The boom of a tabletop arm is made of paired flat links, and this piece ties one link to its twin so that they stay parallel when the gripper is pushed sideways with up to 5 N. The links are 3 mm thick and their middles lie 25.5 mm either side of the arm's centre plane. Each has an open slot in its edge, 3.2 mm wide and about 4 mm deep. What passes between the links must stay free, and it differs at each of the arm's three braces. At one it is a 5 mm tube along the centre plane, its middle about 5 mm inside the slots' floors. At another it is the gripper's syringe barrel, 14.4 mm across, which comes to a little over 2 mm inside the floors when the boom is fully raised. At the third it is the gripper's tail, 18.6 mm wide with the elastics round it, which reaches 1.6 mm outside the floors when the boom is at its lowest. The piece is glued in after the boom is assembled. Three go in each arm: 60,000 a year.

A plate on edge across the boom resists the links' leaning far better than a rod, and it can be pushed in from outside once everything else is fitted. It is routed from 3 mm plywood.

Two slots, 51 mm apart, 3.2 mm wide and 3 mm deep, straddle the links, while the links' own slots hold the brace upright. Each joint therefore locks in two directions before the glue sets. Nearly 8 mm of wood stands outside each link.

The outline is a segment of a circle, 70 mm long and 20 mm high, so more than 6 mm remains above each slot. A shallow arch, 36 mm wide and 8 mm high, is cut from the inner edge. It clears the tube and the barrel amply, and the tail with its elastics by about 1.5 mm, and leaves 12 mm of wood at mid-span. The arch's feet are blended with a 5 mm radius.

The model, in build123d:

```python
"""Boom brace. x runs across the arm from its centre plane, y outward from the brace's inner edge; the floors of the links' slots come at y = 3."""

from math import cos, radians, sin
from build123d import *

PLY = 3  # sanded to 0.1
GLUE_SLOT = 3.2
RELIEF = 0.8
TOWER_Y = 22.5  # from the arm's centre plane to the middle of each side plate of the tower that carries the boom
LINK_Y = TOWER_Y + PLY  # to the middle of each link, which lies flat against the tower's plate
BOOM_BRACE = dict(chord=70, height=20, arch_chord=36, arch=8, slot=3, y=LINK_Y)
BRACE_BLEND = 5  # at the feet of a brace's arch


def along(point, length, angle):
    return (point[0] + length * cos(radians(angle)), point[1] + length * sin(radians(angle)))


def holes(diameter, *places):
    with Locations(*places):
        Circle(diameter / 2, mode=Mode.SUBTRACT)


def relieve(corner, angle):
    """Clears a square inside corner whose open side lies toward angle."""
    holes(2 * RELIEF, along(corner, RELIEF - 0.01, angle))


def notch(floor, angle, depth, width=GLUE_SLOT):
    """A halving slot, from the middle of its floor out toward angle."""
    with Locations(Location(floor, angle)):
        Rectangle(depth, width, align=(Align.MIN, Align.CENTER), mode=Mode.SUBTRACT)
    for side in (1, -1):
        relieve(along(floor, side * width / 2, angle + 90), angle - side * 45)


def segment(chord, height, mode=Mode.ADD):
    """A circle's segment that stands on the x axis."""
    arc = Edge.make_three_point_arc((chord / 2, 0), (0, height), (-chord / 2, 0))
    add(Face(Wire([arc, Edge.make_line((-chord / 2, 0), (chord / 2, 0))])), mode=mode)


def brace(chord, height, arch_chord, arch, slot, y):
    with BuildPart() as plate:
        with BuildSketch() as outline:
            segment(chord, height)
            segment(arch_chord, arch, Mode.SUBTRACT)
            fillet([v for v in outline.vertices() if abs(v.X) < y], BRACE_BLEND)
            for side in (1, -1):
                notch((side * y, slot), -90, height)
        extrude(amount=PLY)
    return plate.part


result = brace(**BOOM_BRACE)
```
